This part closes the upper front of a machine base, where the operator leans in to load the table.

Datum: middle of the machine's front plane, at floor level; x right, y back, z up.

- It covers a steel cross tube 993 mm long that runs from y = 60 to 140 and z = 510 to 710. M5 threads in the tube's top, at y = 100, x = ±122 and ±413, hold it.
- Below it a front panel, 1,000 mm wide and flush with the front plane, ends at z = 509.
- Behind it, side roofs at the same height begin at y = 141.
- It sheds coolant, has no sharp edge toward the operator, and bears a leaning hand.
- It comes off for service without disturbing the panel below.
- 120 a year.

One sheet forms the front, a sloping edge, the top and both cheeks. No seam then faces the operator except at the two ends, where the cheeks meet the slope and the top and are TIG welded.

It is 1.5 mm DC01, laser cut, folded and powder coated. Outside it measures 1,000 x 140 x 201.5 mm, with its lower edge at z = 510. That leaves a 1 mm joint to the panel below and to the roofs behind, so it lifts off on its own.

Where people lean, the edge is a 50 mm chamfer made by two 45 degree bends. These bends also stiffen the long front, which stands 58 mm clear of the tube.

The top rests directly on the tube and takes the weight of a hand there. Its four holes are 6.5 mm for M5 screws, which allows for the tolerance of the welded frame.

CAD program (CadQuery, mm):

```python
"""Front hood. Its origin is in the middle of the machine's front plane, level with the hood's lower edge, 510 over the floor."""

from math import hypot, radians, sqrt, tan
import cadquery as cq

COVER_HOLE = 6.5  # M5, with room for a welded frame
SHEET = 1.5
BEND_R = 2
WELD_GAP = 0.2  # at folded corners
BASE_W = 1000
BASE_TOP = 710
HOOD_CHAMFER = 50
BED_FRONT = 60  # depth
SIDE_TOP = 510
BRIDGE_W = 80
BRIDGE_Y = BED_FRONT + BRIDGE_W / 2
HOOD_D = BED_FRONT + BRIDGE_W
HOOD_SCREW_XS = (-413, -122, 122, 413)


def setback(angle=90):
    """From a bend's sharp corner to the start of its radius, on the sheet's outer face."""
    return (BEND_R + SHEET) * tan(radians(angle) / 2)


height, half, back = BASE_TOP + SHEET - SIDE_TOP, BASE_W / 2 - setback(), setback(45)
face, slope = height - HOOD_CHAMFER - back, hypot(HOOD_CHAMFER, HOOD_CHAMFER) - 2 * back
leaf_w = 2 * (half + BEND_R - WELD_GAP)
cheek = [
    (setback(), 0),
    (setback(), height - HOOD_CHAMFER + setback()),
    (HOOD_CHAMFER, height),
    (HOOD_D, height),
    (HOOD_D, 0),
]

# Front, folded back at both sides
sides = (
    cq.Workplane("XY")
    .box(BASE_W, HOOD_D, face, centered=(True, False, False))
    .edges("|Z and <Y")
    .fillet(BEND_R + SHEET)
    .faces("<Z or >Z or >Y")
    .shell(-SHEET)
)

# Front, slope and top, with the bends between them
cover = (
    cq.Workplane("YZ", origin=(-half, 0, 0))
    .polyline([(0, 0), (0, height - HOOD_CHAMFER), (HOOD_CHAMFER, height), (HOOD_D, height), (HOOD_D, 0)])
    .close()
    .extrude(2 * half)
    .edges(cq.selectors.BoxSelector((-1, -1, height - HOOD_CHAMFER - 1), (1, HOOD_CHAMFER + 1, height + 1)))
    .fillet(BEND_R + SHEET)
    .faces("<X or >X or <Z or >Y")
    .shell(-SHEET)
)

# The slope and the top reach out to the cheeks, beyond the bends
rise = back / sqrt(2)
slope_leaf = cq.Workplane(
    cq.Plane(origin=(0, rise, height - HOOD_CHAMFER + rise), xDir=(-1, 0, 0), normal=(0, 1, -1))
).box(leaf_w, slope, SHEET, centered=(True, False, False))
top_leaf = cq.Workplane("XY", origin=(0, HOOD_CHAMFER + back, height - SHEET)).box(
    leaf_w, HOOD_D - HOOD_CHAMFER - back, SHEET, centered=(True, False, False)
)

hood = sides.union(cover).union(slope_leaf).union(top_leaf)
for x in (-BASE_W / 2, BASE_W / 2 - SHEET):
    hood = hood.union(cq.Workplane("YZ", origin=(x, 0, 0)).polyline(cheek).close().extrude(SHEET))

screw_holes = (
    cq.Workplane("XY", origin=(0, 0, height - SHEET))
    .pushPoints([(x, BRIDGE_Y) for x in HOOD_SCREW_XS])
    .circle(COVER_HOLE / 2)
    .extrude(SHEET)
)

result = hood.cut(screw_holes)
```
